A robot vacuum cleaner sweeps dirt from skirting boards with bristles that reach 66 mm from a turning axis, and this part holds them. In mm above the floor on that axis, it clicks onto a 5 mm square post with its shoulder at 13.2 and its end at 4.2; two sprung barbs, 5.8 across, need a ledge at 6.4. The underside of the robot is at 8, with a 43 mm round recess up to 15, and a felt washer rests on the part's top. The bristles come as nylon bundles 2.4 thick, to be stapled in, and must press lightly on the floor. Torque is 10 mN m, 45 at stall, among sand and hair; 200,000 a year.

Stapled bristles need a tough plastic that drills cleanly, so the hub is moulded in PP and then drilled on the tufting machine.

The rim is 36 mm across, 3.4 mm clear of the recess all round, and 4.4 mm high. Its nine holes are 2.3 mm wide, a little under the bundle, and 6 mm deep. They sit in three fans of three, 26° apart.

The holes slope down by 9° from a mouth 5.9 mm above the floor. Over the 48 mm to the tips, straight bristles would end 7.6 - 5.9 = 1.7 mm below the floor, so they bend and press on it.

A stem rises to the post's shoulder, with a square hole 0.08 mm clear a side. Below it an 8.6 mm pocket gives the barbs their ledge. Between stem and rim only a 1.8 mm web remains, which keeps thick sections apart.

The model, in FreeCAD:

```python
"""Brush hub."""

import math
import FreeCAD as App
import Part
from FreeCAD import Vector

FINE = 0.6  # draft of ribs, bosses and bores
TUFT_STEP = 26
FANS = 3  # fans of three tufts on a hub
HUB_R, HUB_Z, HUB_TOP = 18, (4.2, 8.6), 13.2
TUFT_HOLE = 2.3
TUFT_Z = 5.9
TUFT_DEPTH = 6
TUFT_DROOP = 9
POST = 5
POST_CATCH = 6.4


def lean(height, draft):
    return height * math.tan(math.radians(draft))


def oblong(width, length, z, grow=0):
    x, y = width / 2 + grow, length / 2 + grow
    return Part.makePolygon([Vector(-x, -y, z), Vector(x, -y, z), Vector(x, y, z), Vector(-x, y, z), Vector(-x, -y, z)])


def peg(at, d, z0, z1, draft=FINE):
    """A round pin or hole of diameter d at z0, narrowing toward z1."""
    height = abs(z1 - z0)
    return Part.makeCone(d / 2, d / 2 - lean(height, draft), height, Vector(at[0], at[1], z0), Vector(0, 0, z1 - z0))


def tuft_places():
    """Each tuft's z runs outward and down from the hub's rim."""
    tilt = App.Placement(Vector(HUB_R, 0, TUFT_Z), App.Rotation(Vector(0, 1, 0), 90 + TUFT_DROOP))
    return [
        App.Placement(Vector(0, 0, 0), App.Rotation(Vector(0, 0, 1), 360 * fan / FANS + k * TUFT_STEP)) * tilt
        for fan in range(FANS)
        for k in (-1, 0, 1)
    ]


def hub_blank():
    z0, z1 = HUB_Z
    floor = z0 + 1.8
    disc = Part.makeCone(HUB_R - 0.1, HUB_R + 0.1, z1 - z0, Vector(0, 0, z0))
    disc = disc.makeFillet(0.5, [e for e in disc.Edges if isinstance(e.Curve, Part.Circle)])
    recess = Part.makeCone(10, 10.3, z1 - floor, Vector(0, 0, floor))
    boss = Part.makeCone(5.7, 5.5, HUB_TOP - floor, Vector(0, 0, floor))
    hub = disc.cut(recess).fuse(boss).removeSplitter()

    socket = Part.makeLoft([
        oblong(POST, POST, POST_CATCH, 0.08 - lean(HUB_TOP - POST_CATCH, FINE)),
        oblong(POST, POST, HUB_TOP, 0.08),
    ], True, True)
    return hub.cut(peg((0, 0), 8.6, z0, POST_CATCH, 3)).cut(socket)


r = TUFT_HOLE / 2
tip = r / math.tan(math.radians(59))
drill = Part.makeCylinder(r, TUFT_DEPTH + 1, Vector(0, 0, -TUFT_DEPTH)).fuse(
    Part.makeCone(0, r, tip, Vector(0, 0, -TUFT_DEPTH - tip))
)
hub = hub_blank()
for place in tuft_places():
    hub = hub.cut(drill.transformed(place.toMatrix()))

result = hub
Part.show(result)
```
